A robot vacuum's side brush hangs on this upright shaft, which is also the last gear of its drive. The brush must click on from below without tools and pull off again.

Heights are from the gear case's inner floor. A plain nylon bearing runs down from 0 to −8 mm, its bore 6.2 mm narrowing to 6.06. A second one in the lid runs from 7.8 to 13 mm, bore 5.14 narrowing to 5.03, and is closed at the top. The driving acetal pinion has module 0.5, 11 teeth, profile shift +0.3, 13.25 mm away, from 0.3 to 4.5 mm. Above it a larger gear comes within 3.4 mm of your axis.

The brush's hub has a square socket, 4.2 mm wide narrowing to 4.01, from −9.2 to −18.2 mm. Two opposite walls are spring tongues with windows 1.5 mm wide, −12.6 to −10.55 mm. A felt ring seals just under the lower bearing.

A jam gives 0.15 N m; normal speed is 150 rpm. Hair and grit are about. 100,000 a year.

Gear, journals and coupling go into a single acetal moulding, which slides well in nylon bearings. The mesh is acetal on acetal; at 150 rpm and greased I accept that, subject to a life test.

The centre distance asks for 2 × 13.25/0.5 − 11 = 42 teeth. In a jam they carry 150/10.5 = 14.3 N on a 3.4 mm face, about 21 MPa with a form factor of 0.4. An 8 mm collar under the gear takes the pull when the brush comes off. The push when it goes on, and that of the floor, pass through the upper journal's end into the lid, 0.2 mm above it.

Both journals taper with their bores and keep 0.12 mm of clearance below and about 0.2 mm above. The upper one is 5 mm thick, which passes the neighbouring gear.

The square is solid and tapers with its socket, from 4.1 mm to 3.92, which keeps 0.1 mm of clearance; 0.15 N m twists it to about 11 MPa. Nubs 0.45 mm high snap into the hub's windows, with long slopes for pushing on and short ones for pulling off. A split ring in the mould forms them. A bore from above keeps the thick part from sinking.

CAD program (build123d, mm):

```python
"""Brush shaft, upright as fitted. The gear case's inner floor, from which the brief counts heights, is at z = 23.6; SIDE_FLOOR is that floor's underside."""

from math import acos, cos, degrees, pi, radians, sin, tan
from build123d import *

DRAFT = 0.6
LEAD = 0.3  # lead-in chamfer of bores and shafts
BACKLASH = 0.06
SIDE_OUTPUT = (0.5, 42, -0.3)
NUB_Z = (11, 13)
NUB = 0.45
NUB_W = 1.4
SIDE_FLOOR = 22
SIDE_TOP = 36.6
SQUARE = 4.1
SQUARE_Z = (5.6, 14.4)


def rect(x0, x1, y0, y1, r=0):
    with BuildSketch() as sketch:
        with Locations(((x0 + x1) / 2, (y0 + y1) / 2)):
            if r:
                RectangleRounded(abs(x1 - x0), abs(y1 - y0), r)
            else:
                Rectangle(abs(x1 - x0), abs(y1 - y0))
    return sketch.sketch


def patch(size, at=(0, 0), r=0, grow=0):
    """A rectangle by its size and its middle."""
    return grown((at[0] - size[0] / 2, at[0] + size[0] / 2, at[1] - size[1] / 2, at[1] + size[1] / 2), grow, r)


def grown(box, by, r=0):
    return rect(box[0] - by, box[1] + by, box[2] - by, box[3] + by, r)


def discs(d, *places):
    with BuildSketch() as sketch:
        with Locations(*(tuple(p) for p in places or [(0, 0)])):
            Circle(d / 2)
    return sketch.sketch


def polygon(points, r=0):
    area = sum(a[0] * b[1] - b[0] * a[1] for a, b in zip(points, [*points[1:], points[0]]))
    with BuildSketch() as sketch:
        Polygon(*(points if area > 0 else points[::-1]), align=None)
        if r:
            fillet(sketch.vertices(), r)
    return sketch.sketch


def teeth(gear, driven=False):
    """20 degree involute teeth. A pinion has a tooth toward +x, a driven wheel a gap toward -x."""
    module, count, shift = gear
    pitch, involute = module * count / 2, lambda a: tan(a) - a
    base, tip, root = pitch * cos(radians(20)), pitch + module * (1 + shift), pitch - module * (1.25 - shift)
    thick = module * (pi / 2 + 2 * shift * tan(radians(20))) - BACKLASH
    half = lambda r: degrees(thick / 2 / pitch + involute(radians(20)) - involute(acos(min(base / r, 1))))
    flank, edges = (root, (max(root, base) + tip) / 2, tip), []
    for k in range(count):
        mid = 360 * k / count + (180 + 180 / count) * driven
        rise, fall = ([polar(r, mid + way * half(r)) for r in flank] for way in (-1, 1))
        following = polar(root, mid + 360 / count - half(root))
        edges += [Edge.make_three_point_arc(*rise), Edge.make_line(rise[2], fall[2]), Edge.make_three_point_arc(*fall[::-1]), Edge.make_line(fall[0], following)]
    return Face(Wire(edges))


def both(sketch):
    """A sketch and its mirror image across the YZ plane."""
    return [*sketch.faces(), *sketch.mirror(Plane.YZ).faces()]


def polar(r, angle, about=(0, 0)):
    return about[0] + r * cos(radians(angle)), about[1] + r * sin(radians(angle))


ALONG = Plane.XZ


def drafted(sketch, z0, z1, angle=DRAFT, on=Plane.XY):
    """The sketch at height z0, extruded to z1 and narrowing by the draft angle on its way."""
    solids = []
    for face in [f for s in (sketch if isinstance(sketch, list) else [sketch]) for f in s.faces()]:
        solid = Solid.extrude(Pos(0, 0, z0) * face, (0, 0, z1 - z0))
        if angle:
            walls = [f for f in solid.faces() if abs(f.normal_at().Z) < 0.5]
            solid = solid.draft(walls, Plane((0, 0, z0), z_dir=(0, 0, z1 - z0)), angle)
        solids.append(on.location * solid)
    return solids


def boss(sketch, z0, z1, angle=DRAFT, on=Plane.XY):
    add(drafted(sketch, z0, z1, angle, on))


def pocket(sketch, z0, z1, angle=DRAFT, on=Plane.XY):
    add(drafted(sketch, z0, z1, angle, on), mode=Mode.SUBTRACT)


def pad(sketch, z0, z1, on=Plane.XY):
    boss(sketch, z0, z1, 0, on)


low, (z0, z1) = SIDE_FLOOR + 1.8, NUB_Z
x = SQUARE / 2 - 0.1
with BuildPart() as shaft:
    pad(Rot(0, 0, -45) * teeth(SIDE_OUTPUT, True), low + 0.3, low + 3.7)
    pad(discs(8), low - 0.1, low + 0.3)
    boss(discs(6.08), low, SQUARE_Z[1], 0.5)
    boss(patch((SQUARE, SQUARE)), SQUARE_Z[1], SQUARE_Z[0])
    chamfer(shaft.edges().group_by(Axis.Z)[0], LEAD)
    boss(discs(5), low + 3.7, SIDE_TOP - 0.2)
    pocket(discs(2.5), SIDE_TOP, SQUARE_Z[1] + 1)
    # The hub's tongues ride up the long slopes, and are pulled off over the short ones
    pad(both(polygon([(x, z0), (x + 0.1 + NUB, z1 - 0.7), (x + 0.1 + NUB, z1 - 0.3), (x, z1)])), -NUB_W / 2, NUB_W / 2, ALONG)

result = shaft.part
```
